The steel handles of a squeezing tool need a soft covering that oily hands can't push off, 100,000 a year. The palm presses with up to 300 N.

Datum: pivot axis and the handle's middle plane, x toward the tail. The handle is 3 mm plate. Its edges run from (5, 7) round to (5, −5) through these corners (x, y, radius): 47, 7.5, 150; 81, −2.5, 110; 108, −16.5, 25; 121.5, −19, 7; 124.5, −24.5, 2; 120.5, −29.5, 7; 108.5, −30.8, 30; 62.5, −9.5, 140; 28, −4.5, 70.

It has 4 mm holes at (42, 0), (70, −6.5) and (100, −19.5). Toward the pivot the plate rises 1.5 mm on a 16° ramp, centred 27.5 mm out along a line 15° from x.

Cover it from x = 28 to the tail. At x = 28 a spring wire passes over the plate, its underside 3.6 mm above the middle plane.

A separate sleeve could creep once oil gets under it, so the grip is TPE, injection moulded round the primed handle. It fills the three holes and joins its two faces through the steel, which keys it in place.

The wall is 1.2 mm over the plate's faces and edges, making the grip 5.4 mm thick. The 2.2 mm edge radii for the palm leave about 0.8 mm over the plate's corners. The mould parts in the handle's middle plane.

From x = 28 to 32.5 the wall drops to a 0.6 mm cuff that follows the ramp. The plate's face is up to 2.8 mm high there. The cuff brings it to 3.4 mm, under the wire at 3.6 mm, where the full wall would strike it. The thicker body then starts at a clean step.

A short blunt point at the tail, 0.4 mm proud of the wall, takes the gate.

CAD program (FreeCAD, mm):

```python
"""Grip."""

import FreeCAD as App
import Part
from FreeCAD import Vector
from math import radians, sin, tan

PLATE = 3  # cold-rolled strip
HANDLE = [(5, 7, 0), (47, 7.5, 150), (81, -2.5, 110), (108, -16.5, 25), (121.5, -19, 7),  # inside the grip
          (124.5, -24.5, 2), (120.5, -29.5, 7), (108.5, -30.8, 30), (62.5, -9.5, 140), (28, -4.5, 70), (5, -5, 0)]
HANDLE_JOGGLE = (27.5, 15)  # distance of its middle from the pivot, and direction
RAMP_ANGLE = 16
BEND_R = 2 * PLATE
RAMP_RUN = PLATE / 2 / tan(radians(RAMP_ANGLE))
KEY_HOLE_D, KEY_HOLES = 4, [(42, 0), (70, -6.5), (100, -19.5)]  # the grip flows through them and is keyed on
CUFF_X, GRIP_X = 28, 32.5
CUFF_WALL = 0.6  # the thinnest wall that fills
GRIP_WALL, GRIP_EDGE_R = 1.2, 2.2
DRIP, DRIP_D, DRIP_ROOT_D = 0.4, 1.2, 5.2  # the point at the tail
REACH = 130  # past the end of a handle


def rounded(corners):
    """An outline from a list of corners with their radii, the first corner sharp."""
    first = Vector(*corners[0][:2])
    last = first
    edges = []
    for before, corner, after in zip(corners, corners[1:], corners[2:] + corners[:1]):
        x, y, radius = corner
        point = Vector(x, y)
        if radius == 0:
            edges.append(Part.LineSegment(last, point).toShape())
            last = point
            continue
        back = (Vector(*before[:2]) - point).normalize()
        ahead = (Vector(*after[:2]) - point).normalize()
        half = back.getAngle(ahead) / 2
        start = point + back * (radius / tan(half))
        middle = point + (back + ahead).normalize() * (radius / sin(half) - radius)
        end = point + ahead * (radius / tan(half))
        edges.append(Part.LineSegment(last, start).toShape())
        edges.append(Part.Arc(start, middle, end).toShape())
        last = end
    edges.append(Part.LineSegment(last, first).toShape())
    return Part.Face(Part.Wire(edges))


def extruded_both(face, amount):
    """A face in the XY plane, extruded by the amount up and down."""
    return face.translated(Vector(0, 0, -amount)).extrude(Vector(0, 0, 2 * amount))


def joggled(joggle, thickness):
    """A wide sheet that steps down from the hub's level to the middle plane of the tool."""
    at, direction = joggle
    half = thickness / 2
    shift = half * tan(radians(RAMP_ANGLE / 2))
    top, foot = at - RAMP_RUN / 2, at + RAMP_RUN / 2
    inner, outer = BEND_R + PLATE / 2 - half, BEND_R + PLATE / 2 + half
    profile = [(-5, PLATE / 2 + half, 0), (top + shift, PLATE / 2 + half, outer),
               (foot + shift, half, inner), (REACH, half, 0),
               (REACH, -half, 0), (foot - shift, -half, outer),
               (top - shift, PLATE / 2 - half, inner), (-5, PLATE / 2 - half, 0)]
    sheet = extruded_both(rounded(profile), REACH)
    sheet = sheet.rotated(Vector(0, 0, 0), Vector(1, 0, 0), 90)
    return sheet.rotated(Vector(0, 0, 0), Vector(0, 0, 1), direction)


def handle_grown(wall, start, end, amount):
    """The handle with a wall round it, between two places along x."""
    span = Part.makeBox(end - start, REACH, REACH, Vector(start, -REACH / 2, -REACH / 2))
    return extruded_both(rounded(HANDLE).makeOffset2D(wall), amount).common(span)


def handle_tail():
    bend = max(rounded(HANDLE).Edges, key=lambda e: e.CenterOfMass.x).Curve
    return bend.Center + Vector(bend.Radius, 0, 0)


def runs_along_x(edge):
    return abs(edge.tangentAt((edge.FirstParameter + edge.LastParameter) / 2).x) > 0.5


# the lever's handle, which fills the inside of the grip
lever = extruded_both(rounded(HANDLE), 2 * PLATE).common(joggled(HANDLE_JOGGLE, PLATE))
for x, y in KEY_HOLES:
    lever = lever.cut(Part.makeCylinder(KEY_HOLE_D / 2, 4 * PLATE, Vector(x, y, -2 * PLATE)))

cuff = joggled(HANDLE_JOGGLE, PLATE + 2 * CUFF_WALL).common(handle_grown(CUFF_WALL, CUFF_X, GRIP_X, 2 * PLATE))
cuff = cuff.makeFillet(CUFF_WALL, [e for e in cuff.Edges if runs_along_x(e)])

drip = Part.makeCone(DRIP_ROOT_D / 2, DRIP_D / 2, GRIP_WALL + DRIP, handle_tail(), Vector(1, 0, 0))

grip = handle_grown(GRIP_WALL, GRIP_X, REACH, PLATE / 2 + GRIP_WALL)
rims = [e for e in grip.Edges
        if abs(e.CenterOfMass.z) > PLATE / 2 and e.CenterOfMass.x > GRIP_X + 0.01]
grip = grip.makeFillet(GRIP_EDGE_R, rims)
grip = grip.fuse(drip).fuse(cuff).removeSplitter().cut(lever)

result = grip
Part.show(result)
```
